This arm link houses two joint drives at right angles. Ten are needed a year.

Datum: the roll axis is z; the pitch axis runs along x at z 185.

Roll end: a drive ring, 119.92 mm across, sits at z -20 to 6 and takes eight radial M5 screws at z -13. A band, 131.2 mm inside and 136 outside, hides them. The drive reaches z 55, its wires z 81.

Pitch end: a drive lands at x 0.5 with eight M4 screws on a 94 mm circle and a 4 mm dowel at z 138. Its 84.97 mm motor passes inward, led by an 85.00 mm end cap; the board reaches x 66, wires x 91. Its screws, board and plugs are fitted from inside the link; the roll drive comes in with its ring and board already on. On the side x < 0, another link, 136 mm across, turns about the pitch axis. Its face lies at x 0; a like link turns about the roll axis below z -30. Each carries a lip seal that runs on this link, 128 mm across, over a 1 mm gap.

Brake torque is 240 N m; take the same as bending at the roll end. The outside is wiped down and must be splash-tight.

Two crossing drives need a curved hollow body that no cutter could clear from its ends. It is therefore sand-cast in A356 round one core, with 4.5 mm walls, and milled only at its joint faces.

The body swings to x > 0 above the roll end, leaving room for the neighbouring link. An 8 mm wall carries the pitch drive; its 85.02 mm bore centres the motor and clears its end cap by 0.02 mm, and both faces are milled so that the screws bear squarely.

At the roll end a 131 mm spigot is bored to 120 mm. Under 240 N m it sees about 5 MPa through its screw holes. One of the eight holes is 8° out of step, so the ring fits one way only.

The outer side is cut off along a plane leaning 15°. Through that opening the pitch drive's board and wires are fitted, and three M3 threads in cast bosses take a cover.

CAD program (CadQuery, mm):

```python
"""Drive link. Links 2 and 4: each houses the drives at both its ends. Its origin lies at the band."""

import math
import cadquery as cq

CLEAR = {4: 4.5, 5: 5.5}
SUNK_HEAD = 11.2  # across, M5
LINK = 185  # from the band's upper edge, at z 0, to the pitch axis
LINK_D = 136
BAND = 30
SEAM = 1  # gap between two links, closed by a face seal
WALL = 4.5  # of the castings
BOLTS = 8  # screws in each bolt circle
STAGGER = 180 / BOLTS
PITCH_SEAT = 45.5  # depth of the pitch drive's output face in the neighbouring link
BULKHEAD = 8  # thickness of the walls that the large drives are screwed to
ROLL_RING_D = 120
SPIGOT_D = 131  # under the band
RADIAL_SCREW_Z = 13  # below the band's upper edge
ODD_SCREW = 8  # degrees by which one of them is out of step, so that the ring fits one way only
DRIVE_LINK = (
    (-68, 0, 68, 0, 68, 2, 2), (-67, 27, 69, 23, 68, 2, 2), (-53, 53, 73, 48, 64, 2, 2), (-27, 74, 81, 77, 58, 2, 2.3),
    (-2, 90, 94, 110, 54, 2, 2.6), (10, 102, 107, 149, 55, 2, 2.5), (13, 111, 111, 197, 62, 2, 2.25),
    (11, 115.5, 95, 239, 67, 2, 2.05), (6, 117, 49, 253, 68, 2, 2), (0, 117, 0, 253, 68, 2, 2))
COVER_X, COVER_LEAN = 48, 15  # the cover's seam, at the pitch axis
COVER_SCREWS = [(25, -52), (25, 52), (106, 0)]  # on the seam, from the pitch axis toward the band, and across

# The pitch drive
PIN_PLAY = 0.02  # of a dowel in the piece that is slipped over it
GEAR_END, GEAR_D = 44, 85
HOUSING_D = 102
SEAT_PCD = 94
DOWEL = 4
SEAT = GEAR_END + 2  # depth behind its output face

Y, Z = cq.Vector(0, 1, 0), cq.Vector(0, 0, 1)
FAR = 300
BASE = cq.Plane.XY()
PITCH_AXIS = cq.Plane(origin=(0, 0, LINK), xDir=(0, 1, 0), normal=(1, 0, 0))
lean = math.radians(COVER_LEAN)
COVER_SEAM = cq.Plane(
    origin=(COVER_X, 0, LINK),
    xDir=(math.sin(lean), 0, -math.cos(lean)),
    normal=(math.cos(lean), 0, math.sin(lean)),
)


def disc(d, z0, z1, plane=BASE):
    """A cylinder between two heights."""
    return cq.Workplane(plane).workplane(offset=z0).circle(d / 2).extrude(z1 - z0)


def quarter(start, corner, end, fullness):
    """A quarter of a rounded outline: fullness 2 is an ellipse, 3 is well on the way to its corner."""
    pull = (0.5 ** (1 / fullness) - 0.5) * 8 / 3
    return cq.Edge.makeBezier([start, start + (corner - start) * pull, end + (corner - end) * pull, end])


def cut_through(xi, zi, xo, zo, half, inner, outer):
    """The closed outline of one row of a link."""
    a, b, side = cq.Vector(xi, 0, zi), cq.Vector(xo, 0, zo), Y * half
    mid = (a + b) * 0.5
    return cq.Wire.assembleEdges([
        quarter(a, a - side, mid - side, inner),
        quarter(mid - side, b - side, b, outer),
        quarter(b, b + side, mid + side, outer),
        quarter(mid + side, a + side, a, inner),
    ])


def faired(rows, steps=4):
    """More rows, on a natural cubic spline through the given ones."""
    bends = [[0] * len(rows[0]) for _ in rows]
    for _ in range(30):
        for k in range(1, len(rows) - 1):
            bends[k] = [(6 * (a - 2 * b + c) - p - q) / 4 for a, b, c, p, q in zip(*rows[k - 1:k + 2], bends[k - 1], bends[k + 1])]
    shares = [(k, i / steps, 1 - i / steps) for k in range(len(rows) - 1) for i in range(steps)]
    return [[u * a + t * b + ((u**3 - u) * p + (t**3 - t) * q) / 6 for a, b, p, q in zip(rows[k], rows[k + 1], bends[k], bends[k + 1])] for k, t, u in shares] + [rows[-1]]


def skin(rows, wall=0):
    """The smooth body through a link's rows or, with a wall, the room inside it."""
    inset = []
    for k, row in enumerate(rows):
        ends = []
        for own, other in ((0, 2), (2, 0)):
            inward = cq.Vector(row[other] - row[own], row[other + 1] - row[own + 1], 0).normalized()
            if 0 < k < len(rows) - 1:
                before, here, after = (cq.Vector(r[own], r[own + 1], 0) for r in rows[k - 1:k + 2])
                normal = ((here - before).normalized() + (after - here).normalized()).cross(Z).normalized()
                inward = normal if normal.dot(inward) > 0 else normal * -1
            ends += [row[own] + wall * inward.x, row[own + 1] + wall * inward.y]
        inset.append((*ends, row[4] - wall, *row[5:]))
    return cq.Workplane(obj=cq.Solid.makeLoft([cut_through(*row) for row in faired(inset)]))


core = (
    skin(DRIVE_LINK, WALL)
    .cut(disc(LINK_D + 6, -1, SEAM / 2 + BULKHEAD + 1.5, PITCH_AXIS))
    .union(disc(GEAR_D - 4, -1, 2 * BULKHEAD, PITCH_AXIS))
    .cut(disc(FAR, -1, BULKHEAD))
    .union(disc(ROLL_RING_D - 5, -BAND, BULKHEAD + 1))
)

# Leaves a boss at each cover screw, which runs out into the wall
boss = (
    cq.Workplane("XY")
    .box(31.5, 13, 17, centered=(True, True, False))
    .edges("|Z")
    .fillet(6)
    .translate((9.25, 0, -12))
)
for (x, y), turn in zip(COVER_SCREWS, (-90, 90, 0)):
    place = COVER_SEAM.location * cq.Location(cq.Vector(x, y, 0), cq.Vector(0, 0, 1), turn)
    core = core.cut(cq.Workplane(obj=boss.val().moved(place)))

link = (
    skin(DRIVE_LINK)
    .cut(cq.Workplane(COVER_SEAM).rect(2 * FAR, 2 * FAR).extrude(FAR))
    .union(disc(SPIGOT_D, SEAM - BAND, 1))
    .cut(core)
    .cut(disc(LINK_D + 4, -1, SEAM, PITCH_AXIS))
    .union(disc(HOUSING_D + 2, SEAT - PITCH_SEAT, 2, PITCH_AXIS))  # seat of the pitch drive
    .cut(disc(GEAR_D + 0.02, -1, 2 * BULKHEAD, PITCH_AXIS))
    .cut(disc(HOUSING_D + 1, SEAT - PITCH_SEAT + BULKHEAD, FAR, PITCH_AXIS))
)

# Screws and dowel of the pitch drive
link = link.cut(
    cq.Workplane(PITCH_AXIS)
    .polarArray(SEAT_PCD / 2, STAGGER, 360, BOLTS)
    .circle(CLEAR[4] / 2)
    .extrude(2 * BULKHEAD)
).cut(
    cq.Workplane(PITCH_AXIS)
    .workplane(offset=SEAT - PITCH_SEAT)
    .center(0, -SEAT_PCD / 2)
    .circle((DOWEL + PIN_PLAY) / 2)
    .extrude(BULKHEAD)
)

link = link.cut(disc(ROLL_RING_D, -BAND, BULKHEAD + 1))

# Countersunk screws round the spigot
hole_r, head_r = CLEAR[5] / 2, SUNK_HEAD / 2 + 0.5
radial_screw = (
    cq.Workplane("XZ", origin=(SPIGOT_D / 2, 0, -RADIAL_SCREW_Z))
    .polyline([(1, 0), (1, head_r + 1), (hole_r - head_r, hole_r), (-7, hole_r), (-7, 0)])
    .close()
    .revolve(360, (0, 0, 0), (1, 0, 0))
)
for angle in [ODD_SCREW] + [k * 360 / BOLTS for k in range(1, BOLTS)]:
    link = link.cut(radial_screw.rotate((0, 0, 0), (0, 0, 1), angle))

# Blind M3 threads, with the core hole two pitches deeper
for d, depth in ((3, 7), (2.5, 8)):
    link = link.cut(cq.Workplane(COVER_SEAM).pushPoints(COVER_SCREWS).circle(d / 2).extrude(-depth))

result = link
```
